- Sets the tension of a toothed belt inside a robot's elbow. The motor's bracket is screwed to the housing; packing under its foot moves the motor away from the driven pulley.
- The packing goes in after the belt is on, before the screws.
- Datum: midpoint between the bracket's two M5 screws, which are 36 mm apart along y.
- The housing's land reaches 9 mm to either side of the screw line. Beyond it are the open box and a gasket.
- The bracket's foot covers y −28 to +26.
- Normal packing is 1.5 mm; belt and casting tolerances ask for anything from 0.5 to 3.
- Belt pull about 50 N at peak, plus preload. Closed box, slight damp.
- 3000 a year.

Only the thickness does any work here, so the part is a flat blank and sheet stock sets its accuracy. It is laser-cut from 1.52 mm DC01, tumbled so that no burr holds the bracket off, and zinc plated against damp. The same outline cut from 0.5 to 3 mm sheet gives the other packings.

It measures 15 × 54 mm. Across the screw line it reaches 8 mm one way and 7 the other, inside the 9 mm land, so it touches neither gasket nor belt. Lengthwise it supports the whole foot and ends flush with it.

Two plain 5.5 mm holes take the M5 screws. Slots aren't needed, because the screws go in after the packing. The belt's pull presses the shim against the housing.

The model, in CadQuery:

```python
"""Belt shim, flat on z = 0. The brief's datum, midway between the two screws, lies at x = 277, y = 178."""

import cadquery as cq

CLEAR = {3: 3.4, 4: 4.5, 5: 5.5, 6: 6.6, 8: 9, 10: 11, 12: 13.5, 16: 18}
SHIM_T = 1.52

ROLL_BRACKET_SCREWS = [(277, z) for z in (160, 196)]

result = (
    cq.Workplane("XY", origin=(269, 150, 0))
    .box(284 - 269, 204 - 150, SHIM_T, centered=False)
    .edges("|Z")
    .fillet(3)
    .faces(">Z")
    .workplane(origin=(0, 0, 0))
    .pushPoints(ROLL_BRACKET_SCREWS)
    .hole(CLEAR[5])
)
```
